- Carries drive camera and work lamp on a robot's nose. Datum: a line 13.7 beyond the top edge of the nose's face, which slopes at 47° to the ground; distances run down the slope and sideways from its middle, mm.
- It drops into a recess 4 deep: 81 wide from 69 to 236, then 127 wide to 248.6. M3 inserts at 77 (±32) and 242.5 (±56). The recess is open behind, 72 wide at the lamp.
- Camera: 52 ball in a 68 flange that lies on the panel's face, centred at 109. Three M3 threads on a 61 circle, one uphill, screwed from behind.
- Lamp: 22 wide, 26 high, two M3 threads 16 apart vertically, lead from its back. It must shine level. The middle of its back lies at 185, 33 behind the nose's face.
- Rain, knocks. 25 a year.

The face slopes but the lamp must shine level, so the panel needs a pocket that cuts through it at an angle. Folded sheet would need several welded pieces for that, and 25 a year do not pay for a mould. I print it in PA12 powder, which needs no supports inside the pocket.

The plate is 3 mm thick and lies 1 mm below the nose's face, so its edges do not catch. Its foot widens to 126 mm, which moves the lower screws out past the lamp.

The pocket is 32 mm high inside, with 2.5 mm of wall above and below. It opens from 28 mm at the back towards 56 mm at the front, so its sides do not cut the beam short. The upright back wall has the lamp's two screw holes and a 6 mm hole for the lead. A 53 mm opening lets the camera's ball sink in with 0.5 mm to spare all round.

The pocket's floor is level and the cut stops 0.5 mm short of the plate's front, which leaves a ridge 0.6 mm high at the mouth. Without a drain, rain would stand behind it, and run back to the lamp when the robot climbs. So the floor has a 5 mm drain hole under the lamp, with its middle 4 mm ahead of the back wall; the water falls out through the nose, which is open below.

CAD program (CadQuery, mm):

```python
"""Sensor panel, drawn upright as it sits on the robot: -y is ahead and z is up. The brief's datum line lies at y = 98.4, z = 223."""

import math
import cadquery as cq

KNEE = 38
END_LEAN = 28
NOSE_SLOPE = 47
NOSE_APEX = 223
NOSE_T = 2.5
FACIA_W, FACIA_TOP, FACIA_END, FACIA_T, FACIA_SINK, FACIA_FOOT_W, FACIA_FOOT_L = 80, 70, 248, 3, 1, 126, 11
FACIA_SCREWS = [(-32, -77), (32, -77), (-56, -242.5), (56, -242.5)]
EYE_S = 109
EYE_BALL = 52
EYE_PCD = 61
POCKET_Z, POCKET_H, POCKET_BACK, POCKET_MOUTH, POCKET_W, POCKET_BACK_W = 49, 32, -4, -62, 56, 28
LAMP_PITCH = 16
CLEAR = {2: 2.4, 3: 3.4, 4: 4.5, 5: 5.5, 6: 6.6, 8: 9}


def tan(angle):
    return math.tan(math.radians(angle))


NOSE_TOP = ((NOSE_APEX - KNEE) * tan(END_LEAN), NOSE_APEX)
NOSE_FACE = cq.Plane((0, *NOSE_TOP), (1, 0, 0), (0, -tan(NOSE_SLOPE), 1))
FACIA_FRONT = cq.Plane(NOSE_FACE.toWorldCoords((0, 0, -FACIA_SINK)), NOSE_FACE.xDir, NOSE_FACE.zDir)
FACIA_BACK = cq.Plane(NOSE_FACE.toWorldCoords((0, 0, -FACIA_SINK - FACIA_T)), NOSE_FACE.xDir, NOSE_FACE.zDir)
LAMP_WALL = cq.Plane((0, POCKET_BACK, POCKET_Z + POCKET_H / 2), (1, 0, 0), (0, -1, 0))


def facia_outline():
    a, b, step = FACIA_W / 2, FACIA_FOOT_W / 2, FACIA_FOOT_L - FACIA_END
    right = [(b, -FACIA_END), (b, step), (a, step), (a, -FACIA_TOP)]
    points = right + [(-x, y) for x, y in right[::-1]]
    return cq.Sketch().polygon(points + points[:1]).vertices().fillet(2)


def pocket(wall):
    """The lamp's funnel in the sensor panel."""
    right = [(POCKET_W / 2 + wall, POCKET_MOUTH), (POCKET_BACK_W / 2 + wall, POCKET_BACK + wall)]
    return (
        cq.Workplane("XY", origin=(0, 0, POCKET_Z - wall))
        .polyline(right + [(-x, y) for x, y in right[::-1]])
        .close()
        .extrude(POCKET_H + 2 * wall)
    )


ahead = cq.Workplane(FACIA_FRONT).workplane(offset=-1).rect(400, 800).extrude(100)
facia = cq.Workplane(FACIA_BACK).placeSketch(facia_outline()).extrude(FACIA_T)

eye = cq.Workplane(FACIA_FRONT).center(0, -EYE_S).circle((EYE_BALL + 1) / 2).extrude(-FACIA_T)
facia_screws = cq.Workplane(FACIA_FRONT).pushPoints(FACIA_SCREWS).circle(CLEAR[3] / 2).extrude(-FACIA_T)
eye_screws = (
    cq.Workplane(FACIA_FRONT)
    .center(0, -EYE_S)
    .polarArray(EYE_PCD / 2, 90, 360, 3)
    .circle(CLEAR[3] / 2)
    .extrude(-FACIA_T)
)
lamp_screws = cq.Workplane(LAMP_WALL).rarray(1, LAMP_PITCH, 1, 2).circle(CLEAR[3] / 2).extrude(-NOSE_T)
lamp_cable = cq.Workplane(LAMP_WALL).circle(6 / 2).extrude(-NOSE_T)
drain = cq.Workplane("XY", origin=(0, POCKET_BACK - 4, POCKET_Z)).circle(5 / 2).extrude(-NOSE_T)  # drains the pocket's floor

result = (
    pocket(NOSE_T)
    .cut(ahead)
    .union(facia)
    .cut(pocket(0))
    .cut(eye)
    .cut(facia_screws)
    .cut(eye_screws)
    .cut(lamp_screws)
    .cut(lamp_cable)
    .cut(drain)
)
```
